Fitters change a surge protection plug by hand, and it needs a latch that holds it in its base, lets go at a finger push of 10 N at most and returns by itself. Measured from the tip of the base's nose at its underside (x towards the plug, y up, mm), the nose stands out from a wall at x 1.25 and slopes back to it between y 0.5 and 3.5. The plug has a pocket at x 3.7 to 5.1, y 10.9 to 19.9, entered through a 1.3 mm slit centred on y 13.5, and a recess from y 12 to 28.2 whose floor, at x 2.9, stops the push. Plug and base both leave 4.6 mm across the width; the cabinet reaches 65 °C, plastics must be V-0, and 100,000 are needed a year.

A 1 mm thick web serves as both pivot and return spring, so the latch is a single moulding. It joins the lever to an anchor that sits in the plug's pocket with 0.1 mm of play.

The web is 3.3 mm long, and rocking by 6° strains it by 1 x 0.105 / (2 x 3.3) = 1.6%. Unfilled PA6 V0 can take that repeatedly. The turn needs 3,000 x 0.36 x 0.105 / 3.3 = 34 N·mm, or about 5 N at the pad's lower end, 7 mm above the web. The pad meets the recess floor at 6°, which protects the web.

The hook reaches 0.9 mm under the nose. It hangs 13.8 mm below the web, so it swings out 13.8 x 0.105 = 1.4 mm and comes free. The nose bears on it outboard of the web's middle, so a pull on the plug turns it further in. 

The lever is 4.3 mm wide.

CAD program (CadQuery, mm):

```python
"""Latch lever. Rocks on the thin web that ties it to its anchor. Z counts from its middle.

X points towards the plug and Y up; the tip of the base's nose, at its underside, lies at (-26, 61.5).
"""

import math

import cadquery as cq

DRAFT = 0.5
PLUG_LEFT = -24.6
PIVOT = (-24, 75)
WEB_T = 1
LEVER_W = 4.3
NOSE_Y = 61.5
ANCHOR_X = -22.2
ANCHOR_T = 1.2
ANCHOR_LOW = 72.5
ANCHOR_HIGH = 81.3


def outline(points, z=0, inset=0):
    """A wire at height z through corners (x, y) or (x, y, fillet), counterclockwise, with its sides moved inward by inset."""
    corners = []
    for before, point, after in zip(points[-1:] + points[:-1], points, points[1:] + points[:1]):
        a, p, b = (cq.Vector(*q[:2]) for q in (before, point, after))
        n1 = cq.Vector(a.y - p.y, p.x - a.x).normalized()
        n2 = cq.Vector(p.y - b.y, b.x - p.x).normalized()
        miter = (n1 + n2) * (1 / (1 + n1.dot(n2)))
        if len(point) == 3:
            radius = math.copysign(point[2], n1.cross(n2).z)
            center, arm = p + miter * radius, inset - radius
            corners.append([center + n * arm for n in (n1, miter.normalized(), n2)])
        else:
            corners.append([p + miter * inset])

    start = corners[-1][-1]
    path = cq.Workplane("XY", origin=(0, 0, z)).moveTo(start.x, start.y)
    for corner in corners:
        path = path.lineTo(corner[0].x, corner[0].y)
        if len(corner) == 3:
            path = path.threePointArc(corner[1].toTuple()[:2], corner[2].toTuple()[:2])
    return path.close().val()


y, web, back = PIVOT[1], WEB_T / 2, ANCHOR_X + ANCHOR_T
anchor = [(ANCHOR_X, y - web, 0.3), (ANCHOR_X, ANCHOR_LOW), (back, ANCHOR_LOW), (back, ANCHOR_HIGH), (ANCHOR_X, ANCHOR_HIGH), (ANCHOR_X, y + web, 0.3)]
grip = [p for n in range(5) for p in ((-26.9 - 0.25 * n, 88 - 1.4 * n), (-26.65 - 0.25 * n, 87.3 - 1.4 * n))]
profile = [(-27.9, 59.3, 0.5), (-26.4, 59.3), (-25.1, NOSE_Y - 0.8), (-25.1, NOSE_Y - 0.3), (-26.2, NOSE_Y - 0.3), (-26.15, 62.2), (-25.3, 66),
           (-25.7, y - web, 0.4), *anchor, (-25.3, y + web, 0.4), (-25.6, 82.5, 8), (-25.1, 85), (PLUG_LEFT, 85.4), (PLUG_LEFT, 89.2),
           (-25.3, 89.2), *grip, (-28, 81.5), (-27.2, 76, 5), (-27.5, 73, 5), (-27.1, 61.2), (-28, 60.8)]

# each half narrows away from the middle
half = cq.Solid.makeLoft(
    [outline(profile), outline(profile, LEVER_W / 2, LEVER_W / 2 * math.tan(math.radians(DRAFT)))],
    True,
)

# stiffening rib
rib = (
    cq.Workplane("XY")
    .moveTo(-27.8, 81.4)
    .radiusArc((-27.8, 60.5), -75)
    .lineTo(-26.6, 60.5)
    .lineTo(-26.6, 81.4)
    .close()
    .extrude(0.8, both=True)
)

lever = cq.Workplane(obj=half).mirror("XY", union=True).union(rib)

result = lever
```
